Each side of a robot's wrist fork is closed by an oval metal cover. Splashes must stay out (IP54), and the covers come off for service.

- The fork's outline is a band round two circles, with radii of 74 and 63 mm and centres 161.5 mm apart. Its flat rim lies from 2 to 12 mm inside that outline.
- The cover touches the rim, metal to metal, from 2 to 4.2 mm inside that outline. Further in, it leaves a gap of 0.8 mm, as far as 13.4 mm.
- Six M4 screws: 67 mm from the large circle's centre, to both sides and outward along the long axis; 56 mm from the small one's, likewise. Each is tightened to 2.5 N m at most, which gives 3.2 kN.
- Water can creep in along the screws.
- Coolant and oil; 0 to 40 °C.
- Two for each robot, 800 a year.

Metal contact fixes the gap at 0.8 mm, so that 1 mm sheet is squeezed by 20% however the screws are tightened. NBR stands the coolant and oil. The shape is flat, and a steel-rule die cuts it in one stroke at little cost.

The band runs from 9.5 to 13 mm inside the outline. That keeps it 5.3 mm off the cover's metal land, and 2.5 mm of its width lies on the fork's rim.

The screws stand about 7 mm in, and their 4.5 mm holes in the cover reach 9.4 mm in. A band out to the metal land would need holes for them, and water that came down a screw would then be inside the seal's outer part. Instead, the band passes inside all six, 0.1 mm from the nearest holes. The screws stand outside the seal, and it needs no notches.

The band is narrow so that the screws can close the cover onto the metal. Solid rubber must flow sideways when it is squeezed, and a band 7.5 mm wide and 1 mm thick hardly can: at 60 Shore A, 20% takes about 10 MPa, or 50 kN all round, and the six screws give 19 kN. The cover would stop short of the rim and bow between its screws. With 2.5 mm on the rim, about 4 kN squeezes the band by 20%. Midway along the straight sides that still bows the cover by up to about 0.1 mm, which leaves 10% of squeeze there.

So narrow a ring is limp. On the fork's upright face it would sag by 5 mm or more between the screws, right off the rim, and they go in only after the cover. So it is glued to the cover with a thin film of nitrile contact adhesive, its inner edge 0.4 mm from the cover's own. It goes on and comes off with the cover.

The part in CadQuery (millimetres):

```python
"""Wrist gasket. It passes inside the screws, so that they stand outside the sealing band, and is glued to the cover.

The origin lies on the long axis, outside the part: 664 mm from the small circle's centre, on the side away from the large one. z = 0 lies on the fork's rim.
"""

import math
import cadquery as cq

FOREARM_LENGTH = 825.5

FORK_OUTLINE = [(664, 0, 63), (FOREARM_LENGTH, 0, 74)]
GASKET_T = 1
GASKET_INSETS = (9.5, 13)  # the screws' holes in the cover reach 9.4 in, and the fork's rim ends at 12


def wrap(circles, grow=0.0):
    """The outline of a band round two circles (x, y, radius) that lie side by side along x."""
    (xa, ya, ra), (xb, yb, rb) = circles
    ra, rb = ra + grow, rb + grow
    c = (ra - rb) / (xb - xa)
    s = math.sqrt(1 - c**2)
    return (
        cq.Workplane("XY")
        .moveTo(xa + ra * c, ya + ra * s)
        .threePointArc((xa - ra, ya), (xa + ra * c, ya - ra * s))
        .lineTo(xb + rb * c, yb - rb * s)
        .threePointArc((xb + rb, yb), (xb + rb * c, yb + rb * s))
        .close()
    )


outer, inner = GASKET_INSETS
gasket = (
    wrap(FORK_OUTLINE, -outer)
    .extrude(GASKET_T)
    .cut(wrap(FORK_OUTLINE, -inner).extrude(GASKET_T))
)

result = gasket
```
